A bundle of five thin wires, 2.5 mm thick, comes down the axis of a turning robot joint and ends in a plug on a circuit board. The joint twists the bundle up to 270° each way. We need a piece to tie it to, so that the twist never reaches the plug.

Datum: the joint's axis and the plane of two spacer tops, 12 mm above the board. The spacers are Ø4, at radius 18.3 mm, at 171° and 291°, and M2 screws pass down through them and the board into its seat. The bundle must stay on the axis. There are 5 mm free above the spacers, inside a Ø49 bore. The place is dry and the only load is the wires' twist and a light tug. Quantity: 600 per year.

A straight bar between the two spacers would pass 18.3 × cos 60° = 9.2 mm from the axis and pull the bundle sideways. The bar is therefore a flat V. Its point lies 3.3 mm from the axis on the line midway between the spacers. With arms 4 mm wide, the edge stands 1.3 mm from the axis, so a 2.5 mm bundle lies beside it without leaving its line.

The load is small, so 1.9 mm sheet of 5052-H32 is ample. With M2 heads on top it takes about 4 of the 5 mm available. The outline is laser cut in one pass with both 2.2 mm holes, and needs no bend or thread. Round eyes of 6.2 mm leave 2 mm of metal about each hole. Tumbling takes off the cut edges, which would otherwise chafe the wires and the tie.

The model, in CadQuery:

```python
"""Tie bar. Stands on two of the tool board's screws and passes beside the axis, where the bus is tied to it."""

from math import atan2, cos, degrees, radians, sin
import cadquery as cq

TOOL_BOARD_CIRCLE = 18.3
TOOL_BOARD_ANGLES = [51, 171, 291]
TIE_BAR_THICK = 1.9
TIE_BAR_WIDTH = 4
TIE_BAR_APEX = 3.3
CLEAR = {2: 2.2, 2.5: 2.9, 3: 3.4, 4: 4.5, 6: 6.6}


def polar(r, angle, z=0):
    return (r * cos(radians(angle)), r * sin(radians(angle)), z)


TIE_BAR_ANGLE = sum(TOOL_BOARD_ANGLES[1:]) / 2

apex = cq.Vector(polar(TIE_BAR_APEX, TIE_BAR_ANGLE))
feet = [cq.Vector(polar(TOOL_BOARD_CIRCLE, angle)) for angle in TOOL_BOARD_ANGLES[1:]]

part = cq.Workplane("XY").pushPoints(feet).circle(CLEAR[2] / 2 + 2).extrude(TIE_BAR_THICK)
for foot in feet:
    arm = foot - apex
    part = part.union(
        cq.Workplane("XY")
        .pushPoints([(apex + foot) / 2])
        .slot2D(arm.Length + TIE_BAR_WIDTH, TIE_BAR_WIDTH, degrees(atan2(arm.y, arm.x)))
        .extrude(TIE_BAR_THICK)
    )
part = part.cut(cq.Workplane("XY").pushPoints(feet).circle(CLEAR[2] / 2).extrude(TIE_BAR_THICK))

result = part
```
